The turning wafer platen of a measuring instrument stands on a 10 mm spindle in two ball bearings. Design the piece that closes the spindle's lower end and clamps the inner rings.

The lower bearing's inner ring is 10 bore and 12.9 outside. The spindle ends 0.2 inside it, with an M4 thread 10.5 deep. The outer ring rests on a shoulder whose bore is 17. A fixed table lies 4.5 below the bearing, and nothing may rub on it. A spring pushes the spindle up with 40 N, and a hand lifting the platen may add 100 N. The piece turns with the spindle.

Only the inner ring may be touched, so the cap is a disc of Ø12.8, just inside the ring's 12.9 mm. Since the spindle stops 0.2 mm short, the cap presses on the ring and not on the spindle. The contact is a band from Ø10 to Ø12.8, about 50 mm². Even 2 kN from a tight screw, far more than the 140 N of load, is only 40 MPa on it.

Thickness comes from the screw. An M4 countersunk head needs about 2.5 mm; 3 mm takes it flush and leaves 1.5 mm over the table.

Aluminium 6061-T6 is ample at this stress. The disc is turned from bar and parted off, and the side that meets the bearing is then faced so that it clamps squarely.

The part in FreeCAD (millimetres):

```python
"""Spindle cap, drawn upside down: z = 0 is the face that meets the bearing, and the countersunk top faces the table."""

import FreeCAD as App
import Part
from FreeCAD import Vector

SHOULDER_D = 12.8
SPINDLE_CAP_T = 3
CLEAR = {2: 2.4, 2.5: 2.9, 3: 3.4, 4: 4.5, 5: 5.5, 8: 9}
SUNK_HEAD = 2.24  # ISO 10642, times the thread


def countersink(top, m, depth):
    hole = Part.makeCylinder(CLEAR[m] / 2, depth, top - Vector(0, 0, depth))
    head_h = (SUNK_HEAD - 1) * m / 2
    head = Part.makeCone(m / 2, SUNK_HEAD * m / 2, head_h, top - Vector(0, 0, head_h))
    return [hole, head]


cap = Part.makeCylinder(SHOULDER_D / 2, SPINDLE_CAP_T)
for tool in countersink(Vector(0, 0, SPINDLE_CAP_T), 4, SPINDLE_CAP_T):
    cap = cap.cut(tool)

result = cap.removeSplitter()
Part.show(result)
```
